Packs of four lithium cells, 86 mm wide, 74 long and anywhere from 21.8 to 23 thick, lie on the floor of a small robot and must stay there when it is jolted or turned over. The part that holds them down, needed 100 times a year, rests on two seats at ±53 mm from the pack's centre line, 6 mm above the floor, with M3 nuts beneath. Motor feet begin at ±59, and a plate passes overhead 37 mm above the seats; the pack weighs 295 g, so about 6 N with jerk, and its sleeve must not be dented.

Pack thickness varies by 1.2 mm, so a rigid clamp would be either loose or too tight. The retainer is a PETG bridge whose roof stays 3.25 mm above the thickest pack, and a soft 5 mm foam pad fills the gap. The pad is squeezed by 35% on a 23 mm pack and still by 11% on one of 21.8 mm.

The bridge is 24 mm wide, with a 6 mm crossbar and 4 mm legs that leave 0.5 mm beside the pack. Even 50 N at mid-span gives only 50 × 87 / 4 / 144 mm³ = 7.6 MPa.

It is printed on its side, so the layers run round the bends and the load doesn't peel them apart. The inner corners are rounded by 4 mm and the outer ones by 8.

The toes are 3 mm thick and end at 58 mm, just short of the motor feet. One upright screw holds each.

The part in build123d (millimetres):

```python
"""Battery retainer. Z = 0 is the top of the seats, 6 mm above the robot's floor; FLOOR_TOP, FOOT_Z and RETAINER_ROOF are heights above the ground."""

from build123d import *

SIDES = (-1, 1)
UP = (Align.CENTER, Align.CENTER, Align.MIN)
ADD, CUT = Mode.ADD, Mode.SUBTRACT
BELLY = 14
FLOOR = 4
FLOOR_TOP = BELLY + FLOOR
CLEAR = {2.5: 2.9, 3: 3.4}
BOSS_D = 10
GRIP = 3
BATTERY = (86, 74, 23)
BATTERY_PLAY = 0.5
RETAINER_X, RETAINER_W, RETAINER_LEG, RETAINER_T = 53, 24, 4, 6
FOOT_Z = FLOOR_TOP + 6
BATTERY_PAD_FITTED = 3.25
RETAINER_ROOF = FLOOR_TOP + BATTERY[2] + BATTERY_PAD_FITTED


def rod(d, z0, z1, at=((0, 0),), mode=ADD):
    with Locations(*[(x, y, z0) for x, y in at]):
        Cylinder(d / 2, z1 - z0, align=UP, mode=mode)


leg, toe, high = BATTERY[0] / 2 + BATTERY_PLAY, RETAINER_X + BOSS_D / 2, RETAINER_ROOF - FOOT_Z
with BuildPart() as retainer:
    with BuildSketch(Plane.XZ) as section:
        half = [(leg, high), (leg, 0), (toe, 0), (toe, GRIP), (leg + RETAINER_LEG, GRIP), (leg + RETAINER_LEG, high + RETAINER_T)]
        Polygon(*half, *[(-x, z) for x, z in reversed(half)], align=None)
        fillet(section.vertices().group_by(Axis.Y)[-1], 2 * RETAINER_LEG)
        fillet(section.vertices().filter_by(lambda v: abs(abs(v.X) - leg) < 0.01 and v.Y > 1), RETAINER_LEG)
    extrude(amount=RETAINER_W / 2, both=True)
    rod(CLEAR[3], 0, GRIP, [(s * RETAINER_X, 0) for s in SIDES], CUT)

result = retainer.part
```
